Design the work table of a small pick robot's cell. Steel M20 nuts, 30 mm across the flats, are set down on it and picked up again, and an operator works from the front.

Take the cell's centre as datum, x to the right, y to the rear. The table lies on two level bearers, 60 mm wide, centred at y = -330 and y = 120 and running from x = -560 to 240. Each has M6 threads at x = -540, -78 and 160. The frame's posts have their inner faces at x = ±585 and their front faces at y = -505; the table must project past them to the front. Someone may lean on the front edge with 500 N, and it may give by 0.5 mm. Nothing may stand above the surface. Dry hall, 25 a year.

I make the top 840 by 970 mm, with its front edge at y = -600. It then overhangs the front bearer by 240 mm. In 6061 plate 20 mm thick, a plain strip only 200 mm wide, held firmly at the bearer, gives 0.25 mm under 500 N; at 15 mm it would give 0.59 mm, over the limit.

The outline is laser-cut, with the right rear corner cut back by 120 x 180 mm. The router then drills and counterbores the holes and breaks the edges.

All six screws lie in counterbores. Their heads seat 14.5 mm below the surface, so a 6 mm high head ends 8.5 mm under the surface and 5.5 mm of plate remains beneath it. The plate is anodised.

Between the counterbores the surface is plain. Grooves along the screw rows at x = -78 and x = 160, 20 mm wide and 24 mm with their bevels, would run through the area where nuts are set down. A nut whose centre lies 3 to 12 mm from such a groove's middle rests on one lip only and tips in. The counterbores are round and only 11.6 mm wide at the mouth, so a nut lies flat over them however it is placed.

The model, in build123d:

```python
"""Table."""

from collections import namedtuple
from build123d import *

Bore = namedtuple("Bore", "kind at along d depth through", defaults=(False,))  # kind: drill, sunk, flat, ream or tap
DOWN = (0, 0, -1)
G18, G14 = 9.73, 13.16  # ISO 228 G1/8 and G1/4
PITCH = {3: 0.5, 4: 0.7, 5: 0.8, 6: 1, 8: 1.25, G18: 0.907, 10: 1.5, 12: 1.75, G14: 1.337}  # ISO 261 coarse
TAP_DRILL = {3: 2.5, 4: 3.3, 5: 4.2, 6: 5, 8: 6.8, G18: 8.8, 10: 8.5, 12: 10.2}
CLEAR = {3: 3.4, 4: 4.5, 5: 5.5, 6: 6.6, 8: 9, 10: 11, 12: 13.5}  # ISO 273 medium
TAP_RUNOUT, REAM_RUNOUT = 3, 1  # pitches past the tap; mm past the reamer
LEAD_IN, MOUTH = 0.5, 0.3  # chamfers on seats and spigots, and on reamed holes
EDGE_BREAK = 0.3  # on cut edges that a hand or a lead meets


def ream_drill(d):
    return round(d - (0.2 if d <= 13 else 0.5), 1)


STAND_Y = (-330, 120)
TABLE_T = 20
TABLE_X, TABLE_Y, TABLE_NOTCH_X, TABLE_NOTCH_Y = (-580, 260), (-600, 370), 140, 190
TABLE_SCREW_X, TABLE_COUNTERBORE, TABLE_SEAT = (-540, -78, 160), 11, 14.5  # a nut spans the counterbores
TABLE_OUTLINE = [(TABLE_X[0], TABLE_Y[0]), (TABLE_X[1], TABLE_Y[0]), (TABLE_X[1], TABLE_NOTCH_Y), (TABLE_NOTCH_X, TABLE_NOTCH_Y), (TABLE_NOTCH_X, TABLE_Y[1]), (TABLE_X[0], TABLE_Y[1])]
TABLE_SCREWS = [(x, y) for y in STAND_Y for x in TABLE_SCREW_X]
TABLE_HOLES = [h for x, y in TABLE_SCREWS for h in (Bore("drill", (x, y, 0), DOWN, CLEAR[6], TABLE_T, True), Bore("flat", (x, y, 0), DOWN, TABLE_COUNTERBORE, TABLE_SEAT))]
TABLE_MOUTHS = [(x, y, 0) for x, y in TABLE_SCREWS]
RING_CORNER = 6.5


def peg(d, at, along, length, mode=Mode.ADD):
    with Locations(Plane(at, z_dir=along)):
        Cylinder(d / 2, length, align=(Align.CENTER, Align.CENTER, Align.MIN), mode=mode)


def slab(sketch, z0, z1, mode=Mode.ADD, plane=Plane.XY):
    extrude(plane.offset(z0) * sketch, z1 - z0, dir=plane.z_dir, mode=mode)


def mouth(d, at, along, size):
    with Locations(Plane(at, z_dir=along)):
        Cone(d / 2 + size, d / 2, size, align=(Align.CENTER, Align.CENTER, Align.MIN), mode=Mode.SUBTRACT)


def drilled(holes):
    for h in holes:
        peg(h.d, h.at, h.along, h.depth, Mode.SUBTRACT)
        if h.kind == "tap" and not h.through:
            peg(TAP_DRILL[h.d], h.at, h.along, h.depth + TAP_RUNOUT * PITCH[h.d], Mode.SUBTRACT)
        if h.kind == "ream" and not h.through:
            peg(ream_drill(h.d) if h.d > 6 else h.d, h.at, h.along, h.depth + REAM_RUNOUT, Mode.SUBTRACT)
        if h.kind in ("ream", "sunk"):
            mouth(h.d, h.at, h.along, MOUTH if h.kind == "ream" else LEAD_IN)


def border(faces):
    """The edges along both sides of a band of faces."""
    edges = [edge for face in faces for edge in face.edges()]
    return [edge for edge in edges if edges.count(edge) == 1]


def rounded(corners):
    """A polygon of (x, y, corner radius)."""
    with BuildSketch() as outline:
        Polygon(*[c[:2] for c in corners], align=None)
        for x, y, r in corners:
            if r:
                fillet(outline.vertices().sort_by_distance((x, y, 0))[0], r)
    return outline.sketch


def table_outline():
    return rounded([(x, y, RING_CORNER + 2) for x, y in TABLE_OUTLINE])


with BuildPart() as part:
    slab(table_outline(), -TABLE_T, 0)
    rim = [face for face in part.faces() if face.bounding_box().size.Z > TABLE_T / 2]
    chamfer(border(rim), EDGE_BREAK)
    drilled(TABLE_HOLES)
    for seat in TABLE_MOUTHS:
        mouth(TABLE_COUNTERBORE, seat, DOWN, EDGE_BREAK)

result = part.part
```
